The pelvis of a 25 kg child is held in a walking exoskeleton by a padded support that is open at the front. This is its rigid part. Positions are from the hip axis, backward and sideways; heights are from the part's own middle.

- Leg brackets bear against its outside, 135 mm to each side. Each has four M4 threads, 9.5 mm before and behind the axis, at heights of 8 and 20 mm.
- The hip drives sit on the axis below the brackets. Their padded covers lie 1 mm outside the band, up to 2 mm above its middle, so nothing may stand out there. They turn the legs with up to 76 N m, which brackets and chest take up.
- Two back posts, 6 mm thick, stand against its rear at 101 mm back and 45 mm to each side. Their M5 screws come from behind, 14 mm above and below the middle.
- A 25 mm belt closes the front. Its ends must turn round the part about 40 mm ahead of the axis, where fingers can reach.
- Hips up to 220 mm wide, with 6 mm of padding and no screw standing proud under it.
- 250 N of the child's weight, all to one bracket when standing on one leg. With the pack and the lifted leg, this bends the hip sideways with 60 N m.
- Sweat and wiping; five a year.

On one leg, the hip's 60 N m twists the side of the band almost in full, if posts and chest give no help. A strip 50 mm high and 5 mm thick, less two screw holes, would then see up to 3 × 60,000 / (41 × 5²) = 176 MPa of shear. 6061-T6 yields at about 140 in shear, so that is too thin. The band is 7 mm thick, with the extra on the inside: that gives 3 × 60,000 / (41 × 7²) = 90 MPa, and leaves 244 mm inside the pad.

A hip drive's 76 N m bends the side on edge. At 7 mm, less the holes, that is 76,000 / 1,970 = 39 MPa. Together with the twist it makes √(39² + 3 × 90²) = 161 MPa, under the 240 at which 6061-T6 yields in tension.

The rear corners set the thickness. What bends the side on edge twists the back, so in the corner between them both loads twist the band, with up to √(60² + 76²) = 97 N m. There are no holes there, but 6 mm would still see 3 × 97,000 / (50 × 6²) = 162 MPa of shear. At 7 mm it is 119.

The band is cut from plate and rolled to two corners. Their inner radius is 48 mm, about seven times the thickness. The holes are drilled after rolling, so they stay round and in place. Paint finishes it.

Between the walls it is 256 mm wide, or 244 inside the pad. The bracket screws are countersunk from inside, and the post holes are tapped in the band itself, so the pad lies on a smooth face. The upper countersinks come within about 0.5 mm of the edge.

A 27 × 4 mm slot near each end takes the belt directly and saves a separate buckle.

The model, in CadQuery:

```python
"""Pelvic band."""

import cadquery as cq


def both(*values):
    return [v * s for v in values for s in (1, -1)]


CLEAR = {3: 3.4, 4: 4.5, 5: 5.5}
SUNK_HEAD = 2.24  # countersink, in screw diameters
BRACKET_SCREWS = [(x, v) for x in (62, 74) for v in both(9.5)]
PELVIC_Z, PELVIC_H, PELVIC_T, PELVIC_Y, PELVIC_BACK, PELVIC_R = 54, 50, 7, 135, 101, 55  # the twist in the rear corners sets the thickness
POST_Y = 45
POST_SCREWS = dict(pelvic=[PELVIC_Z + v for v in both(14)])
BELT_REACH = 41  # the belt's slots lie ahead of the hip drives, where a finger can turn its end
LOOP_SLOT = 4

front = -BELT_REACH - 5
bend_x, bend_y = PELVIC_BACK - PELVIC_R, PELVIC_Y - PELVIC_R
inner_y, inner_back = PELVIC_Y - PELVIC_T, PELVIC_BACK - PELVIC_T

band = (
    cq.Workplane("XY")
    .moveTo(front, -PELVIC_Y)
    .lineTo(bend_x, -PELVIC_Y)
    .tangentArcPoint((PELVIC_BACK, -bend_y), relative=False)
    .lineTo(PELVIC_BACK, bend_y)
    .tangentArcPoint((bend_x, PELVIC_Y), relative=False)
    .lineTo(front, PELVIC_Y)
    .lineTo(front, inner_y)
    .lineTo(bend_x, inner_y)
    .tangentArcPoint((inner_back, bend_y), relative=False)
    .lineTo(inner_back, -bend_y)
    .tangentArcPoint((bend_x, -inner_y), relative=False)
    .lineTo(front, -inner_y)
    .close()
    .extrude(PELVIC_H / 2, both=True)
    .edges("|Y and <X")
    .fillet(8)
)

post_holes = (
    cq.Workplane("YZ", origin=(PELVIC_BACK, 0, 0))
    .pushPoints([(y, z - PELVIC_Z) for y in both(POST_Y) for z in POST_SCREWS["pelvic"]])
    .circle(5 / 2)
    .extrude(PELVIC_T + 1, both=True)
)
band = band.cut(post_holes)

# bracket screws, countersunk on the inside
for side in (1, -1):
    inside = cq.Plane(origin=(0, side * inner_y, 0), xDir=(0, 0, 1), normal=(0, -side, 0))
    band = (
        band.copyWorkplane(cq.Workplane(inside))
        .pushPoints([(x - PELVIC_Z, v) for x, v in BRACKET_SCREWS])
        .cskHole(CLEAR[4], 4 * SUNK_HEAD, 90, depth=PELVIC_T + 1)
    )

# one cutter makes the belt's slots in both arms
belt_slots = (
    cq.Workplane("XY")
    .box(LOOP_SLOT, 2 * PELVIC_Y + 2, 27)
    .edges("|Y")
    .fillet(1)
    .translate((LOOP_SLOT / 2 - BELT_REACH, 0, 0))
)

result = band.cut(belt_slots)
```
